Design the hub of a forklift's load wheel. All lengths are along the axle from the chassis face, z = 0.

The fixed axle has a flange 110 mm across and 12 mm thick, with screw heads out to 100 mm across and up to z = 24. Two sealed 6208 bearings, 40 x 80 x 18 mm, sit on it at z = 30 to 48 and 78 to 96. A 30 mm spacer separates their inner rings, and an end cap clamps them. Outside, a supplier bonds a polyurethane tread with a bore of 160 mm, from z = 1 to 101.

The wheel carries 13.2 kN at the tread's middle and turns at up to 1.7 m/s of travel on a 200 mm tyre. We need 120 a year for dry halls.

Everything here is round, so the hub is turned from S355 bar. At 120 a year a casting pattern would save little.

The tread's bond face is 160 mm across and 100 mm long. On the chassis side a recess 120 mm across and 28 mm deep swallows the axle's flange and screw heads, with 5 mm to spare around the flange. That brings the first bearing close under the load: with the tread's middle at z = 51, the inner bearing takes 9.9 kN and the outer 3.3 kN.

Both bearing seats are 80 mm with an N6 fit, since the outer rings turn under the load and would creep in a loose seat. A 72 mm shoulder stands between them. It is 29.8 mm long, 0.2 less than the spacer, so clamping the inner rings doesn't squeeze the bearings against it.

CAD program (FreeCAD, mm):

```python
"""Load wheel hub."""

import FreeCAD as App
import Part
from FreeCAD import Vector

LOAD_W = 100
HUB_D = 160
WHEEL_BEARING, WHEEL_SEATS = (40, 80, 18), (30, 78)


def turned(points):
    """Revolves (radius, z) points about the z axis."""
    outline = [Vector(r, 0, z) for r, z in points]
    face = Part.Face(Part.makePolygon(outline + outline[:1]))
    return face.revolve(Vector(0, 0, 0), Vector(0, 0, 1), 360)


rim, seat, (first, second), end = (HUB_D - 0.06) / 2, (WHEEL_BEARING[1] - 0.02) / 2, WHEEL_SEATS, 1 + LOAD_W  # the tread's bond line; N6 seats
hub = turned([(60, 1), (rim - 1, 1), (rim, 3), (rim, end - 2), (rim - 1, end), (seat + 1, end), (seat, end - 1), (seat, second), (seat - 4, second),
              (seat - 4, first + WHEEL_BEARING[2] + 0.2), (seat, first + WHEEL_BEARING[2] + 0.2), (seat, first), (seat + 1, first - 1), (60, first - 1)])

result = hub
Part.show(result)
```
